In an icing valve, a polished 4 mm steel needle moves up and down by 1.5 mm, thousands of times a shift. It must be guided just above its seal, without metal touching metal.

The guide lives in an 8.2 mm bore in the valve's steel body. Measured down from the screwed-in bonnet that closes this bore, the bore's floor is at 8.5 mm. An O-ring with a 2.5 mm cord lies on that floor and needs a little free height. Icing at up to 5 bar pushes the ring upward, and the guide has to back it up. No lubricant is allowed, everything is washed, and the guide should stay put when the bonnet comes off. Two valves a machine make 300 a year.

Dry sliding on polished steel next to food points to PTFE. It needs no grease, and washing doesn't harm it. The part is a plain bush, turned from rod with a reamed bore.

It is 5 mm long. With 8.5 mm from bonnet to floor, that leaves 3.5 mm for the 2.5 mm ring, so the ring is squeezed only between needle and bore and never from above.

The outside is 8.25 mm, 0.05 mm over the bore. Soft PTFE presses in easily and then stays when the bonnet is removed. The inside is reamed to 4.1 mm before pressing. As the steel squeezes the outside by 0.05 mm, the inside closes by slightly more, to about 4.04 mm. The needle still runs free, with only about 0.02 mm a side through which the ring could creep.

At 5 bar the ring pushes with π/4 × (8.2² − 4²) × 0.5 = 20 N. Spread over the bush's end that is 0.5 MPa, which PTFE bears, and the bonnet holds it from above.

CAD program (build123d, mm):

```python
"""Needle guide. Pressed into the gland, it keeps the needle off the steel and backs up its O-ring.

z points up, and z = 0 is the top of the valve's body, 9.5 above the bonnet's lower end, on which the guide's top bears.
"""

from build123d import *

CUT = Mode.SUBTRACT
BONNET_NOSE = -9.5
GLAND_D = 8.2
BACKUP_H = 5
GUIDE_PRESS = 0.05
NEEDLE_D = 4


def rod(d, z, at=((0, 0),), mode=Mode.ADD):
    """A cylinder from z[0] to z[1] at each place."""
    with Locations(*at), Locations((0, 0, sum(z) / 2)):
        Cylinder(d / 2, abs(z[1] - z[0]), mode=mode)


z = (BONNET_NOSE - BACKUP_H, BONNET_NOSE)
with BuildPart() as guide:
    rod(GLAND_D + GUIDE_PRESS, z)
    rod(NEEDLE_D + 0.1, z, mode=CUT)

result = guide.part
```
